This part closes the rear of a servo motor, carries the rear bearing and holds the brake and encoder. Datum: shaft axis and joint face; x rearward, y across, z up.
- Motor housing: bore 76 H7, 7 deep; four M4 threads at y ±35.5, z -35.5 and +37; dowel 4 mm at y 19, z 43. A rubber gasket, 0.5 mm thick, lies in a recess 0.4 mm deep inside an 89 mm circle.
- Bearing 35 x 11, from x -8 to 3, free to slide, with 2 mm behind it for a wave spring.
- Brake: seats at x -6, pilot 42 mm, three M4 on a 51 mm circle, 4 Nm.
- Encoder: 36.5 mm across, on two M3 screws at y ±23.5, x 12, reaching x 45. Its cable and plug pass forward through 14 x 6 mm at z 32.
- Cover: at x 59.5, four M3 at y ±19, z -35 and +43.
- Bearing load 100 N radial. Electronics above z 50.
- IP65; 5,000 a year.

The bearing, brake and joint must share one axis, so their seats are turned in one set-up on an A380 die casting that carries 0.6 mm of stock on its flat faces. The bearing seat is 35.02 mm, which lets the outer ring slide under its spring.

The die opens along the shaft. Walls are about 3 mm at the cover and 4.5 mm at the floor, with 0.7 degrees of draft outside and 0.9 inside. The shield behind the brake is 5 mm thick and takes its three screws from the encoder side.

Brake torque goes into the dowel: 4 Nm at 47 mm is 85 N. The dowel hole shares a boss with a cover screw.

Four corner notches put the M4 heads outside the sealed room, on metal 4.8 mm thick, so the screws need no seals. Two bosses rise to x 12 for the encoder's arm. The top stops at z 49.5, clear of the electronics.

The part in CadQuery (millimetres):

```python
"""Rear housing. X runs rearward from the motor's front flange face, so the joint face lies at X = 187 (HOUSING_L); Y and Z start at the shaft axis."""

import cadquery as cq
from math import cos, radians, sin, tan

SIDES = (1, -1)
STOCK = 0.6  # on the machined faces of the die castings
WALL = 3
CLEAR = {3: 3.4, 4: 4.5, 6: 6.6}  # ISO 273 medium
PITCH = {3: 0.5, 4: 0.7, 5: 0.8, 12: 1}
TAP_DEPTH = {3: 7.5, 4: 10.5, 5: 13.5}
DRILL_PAST = 1.5  # pitches drilled beyond a blind thread
LEAD = 0.5  # lead-in chamfers
FLANGE = 82
HALF, HOUSING_L, CORNER_R = 40.5, 187, 2.5
REGISTER_D = 76
REGISTER_L = 6
REAR_FLANGE, REAR_END, LENGTH, REAR_TOP, REAR_DRAFT = 194.5, 246.5, 252, 49.5, 0.7
NOTCH, NOTCH_R, GROOVE_Z = 31, 4.5, (32.5, 45.5)
REAR_SCREWS = [(s * (NOTCH + NOTCH_R), z) for z in (-NOTCH - NOTCH_R, GROOVE_Z[0] + NOTCH_R) for s in SIDES]
REAR_SEAT = REAR_FLANGE - 2.7  # under the screw heads
SHIELD_X, SHIELD_T = HOUSING_L - REGISTER_L, 5
REAR_FLOOR, REAR_RECESS_D, REAR_BORE = 191, 70, 24
CABLE_SLOT = (14, 6)
CABLE_Z = 32
COVER_SCREWS = [(s * 19, z) for z in (-35, 43) for s in SIDES]
DOWEL_AT, DOWEL_D, DOWEL_L = COVER_SCREWS[2], 4, 10  # takes the brake's torque and keeps the encoder's zero
BOSS_R = 3.6
REAR_BEARING, REAR_BEARING_X, SPRING_GAP = (15, 35, 11, 21.4), 179, 2  # 6202
BRAKE_PILOT = 42
BRAKE_CIRCLE = 51
BRAKE_SCREWS = [(BRAKE_CIRCLE / 2 * cos(radians(a)), BRAKE_CIRCLE / 2 * sin(radians(a))) for a in (30, 150, 270)]
ENCODER_X = 199
ARM_Y = 23.5


def lean(height, angle):
    return height * tan(radians(angle))


def block(ys, zs, xs, r, taper):
    """A block with corners of radius r. It has its size at xs[0]; its sides lean in by taper toward xs[1]."""
    height = xs[1] - xs[0]
    seat = cq.Plane(origin=(xs[0], sum(ys) / 2, sum(zs) / 2), xDir=(0, 1, 0), normal=(height, 0, 0))
    outline = cq.Sketch().rect(abs(ys[1] - ys[0]), abs(zs[1] - zs[0])).vertices().fillet(r).reset()
    return cq.Workplane(seat).placeSketch(outline).extrude(abs(height), taper=taper)


def boss(places, r, xs, taper=0):
    """Round bosses or holes, of radius r at xs[0], that narrow by taper toward xs[1]."""
    height = xs[1] - xs[0]
    start, way = cq.Vector(0, 0, 0), cq.Vector(0, 0, 1 if height > 0 else -1)
    if taper:
        one = cq.Solid.makeCone(r, r - lean(abs(height), taper), abs(height), start, way)
    else:
        one = cq.Solid.makeCylinder(r, abs(height), start, way)
    return cq.Workplane("YZ", origin=(xs[0], 0, 0)).pushPoints(places).eachpoint(lambda loc: one.moved(loc), True)


def tapped(body, places, d, x):
    """Blind threads from the face at x, with their core holes."""
    depth = TAP_DEPTH[d]
    body = body.cut(boss(places, d / 2, (x, x - depth)))
    return body.cut(boss(places, (d - PITCH[d]) / 2, (x, x - depth - DRILL_PAST * PITCH[d] - 0.1)))


def turned(profile):
    """A body of revolution from (radius, X) points."""
    return cq.Workplane("XZ").polyline([(x, r) for r, x in profile]).close().revolve(360, (0, 0, 0), (1, 0, 0))


def both(half):
    return -half, half


def rear_shape(xs, inset=0, taper=0, notches_from=None, top=REAR_TOP):
    """The rear housing's outline, with its four screw notches, drawn in by inset at xs[0] and leaning in toward xs[1]."""
    start = notches_from or xs[0]
    wider = inset + lean(abs(start - xs[0]), taper)
    shape = block(both(HALF - inset), (inset - HALF, top - inset), xs, CORNER_R, taper)
    for side in SIDES:
        across = (side * (NOTCH - wider), side * (HALF + 10))
        lower = (-HALF - 10, wider - NOTCH)
        upper = (GROOVE_Z[0] - wider, GROOVE_Z[1] + wider + 10 * (inset > 2))
        for zs in (lower, upper):
            shape = shape.cut(block(across, zs, (start, xs[1]), NOTCH_R + wider, -taper))
    return shape


REAR_INSET = lean(REAR_END - HOUSING_L + STOCK, REAR_DRAFT)
SPRING_FLOOR = REAR_BEARING_X + REAR_BEARING[2] + SPRING_GAP
ARM_SCREWS = [(s * ARM_Y, 0) for s in SIDES]


def encoder_room():
    """The cored inside of the rear housing."""
    end, floor = REAR_END + STOCK, SHIELD_X + SHIELD_T
    return (
        rear_shape((end, REAR_FLOOR), REAR_INSET + WALL, 0.9)
        .union(boss([(0, 0)], REAR_RECESS_D / 2, (REAR_FLOOR, floor), 4))
        .cut(boss(COVER_SCREWS, BOSS_R + 0.6, (REAR_FLOOR, end), 0.9))
        .cut(boss([(0, 0)], BRAKE_PILOT / 2 + 0.5, (floor, SPRING_FLOOR + WALL), 3))
        .cut(boss(ARM_SCREWS, BOSS_R + 0.6, (floor, ENCODER_X), 2.5))
    )


def rear_housing_casting():
    face, seat = HOUSING_L - STOCK, REAR_BEARING[1] / 2
    bore = [(0, REAR_BEARING_X - STOCK), (seat - 0.3, REAR_BEARING_X - STOCK), (seat - 0.8, SPRING_FLOOR - STOCK), (REAR_BORE / 2 - 0.4, SPRING_FLOOR - STOCK),
            (REAR_BORE / 2 - 0.6, SPRING_FLOOR + WALL), (0, SPRING_FLOOR + WALL)]
    return (
        rear_shape((face, REAR_END + STOCK), 0, REAR_DRAFT, REAR_FLANGE)
        .cut(boss(REAR_SCREWS, 3.9, (REAR_FLANGE, REAR_SEAT), 2))
        .union(boss([(0, 0)], REGISTER_D / 2 + STOCK + 0.2, (face, SHIELD_X - STOCK), 2.5))
        .union(boss([(0, 0)], BRAKE_PILOT / 2 + STOCK + 0.1, (SHIELD_X, REAR_BEARING_X - STOCK), 2.5))
        .cut(encoder_room())
        .cut(turned(bore))
    )


def shield_profile():
    """Brake pilot, brake face and register of the rear housing: (radius, X)."""
    pilot, register = BRAKE_PILOT / 2 - 0.02, REGISTER_D / 2 - 0.02
    return [(pilot - LEAD, REAR_BEARING_X), (pilot, REAR_BEARING_X + LEAD), (pilot, SHIELD_X), (register - LEAD, SHIELD_X), (register, SHIELD_X + LEAD), (register, HOUSING_L)]


def rear_bore():
    """Seat of the floating bearing, 35 G6: (radius, X)."""
    seat = REAR_BEARING[1] / 2 + 0.01
    return [(seat + LEAD, REAR_BEARING_X), (seat, REAR_BEARING_X + LEAD), (seat, SPRING_FLOOR), (REAR_BORE / 2, SPRING_FLOOR), (REAR_BORE / 2, SPRING_FLOOR + WALL)]


housing = (
    rear_housing_casting()
    .cut(turned([(0, SHIELD_X - 5), (0, SPRING_FLOOR + WALL), *rear_bore()[::-1], *shield_profile(), (FLANGE, HOUSING_L), (FLANGE, SHIELD_X - 5)]))
    .cut(cq.Workplane("YZ", origin=(REAR_END, 0, 0)).rect(2 * FLANGE, 2 * FLANGE).extrude(LENGTH - REAR_END))
    .cut(boss(REAR_SCREWS, CLEAR[4] / 2, (HOUSING_L, REAR_SEAT)))
    .cut(boss(BRAKE_SCREWS, CLEAR[4] / 2, (SHIELD_X, SHIELD_X + SHIELD_T)))
    .cut(cq.Workplane("YZ", origin=(SHIELD_X, 0, CABLE_Z)).slot2D(*CABLE_SLOT).extrude(REAR_FLOOR - SHIELD_X))
    .cut(boss([DOWEL_AT], DOWEL_D / 2, (HOUSING_L, HOUSING_L + DOWEL_L / 2 + LEAD)))
)
housing = tapped(housing, ARM_SCREWS, 3, ENCODER_X)
housing = tapped(housing, COVER_SCREWS, 3, REAR_END)

result = housing
```
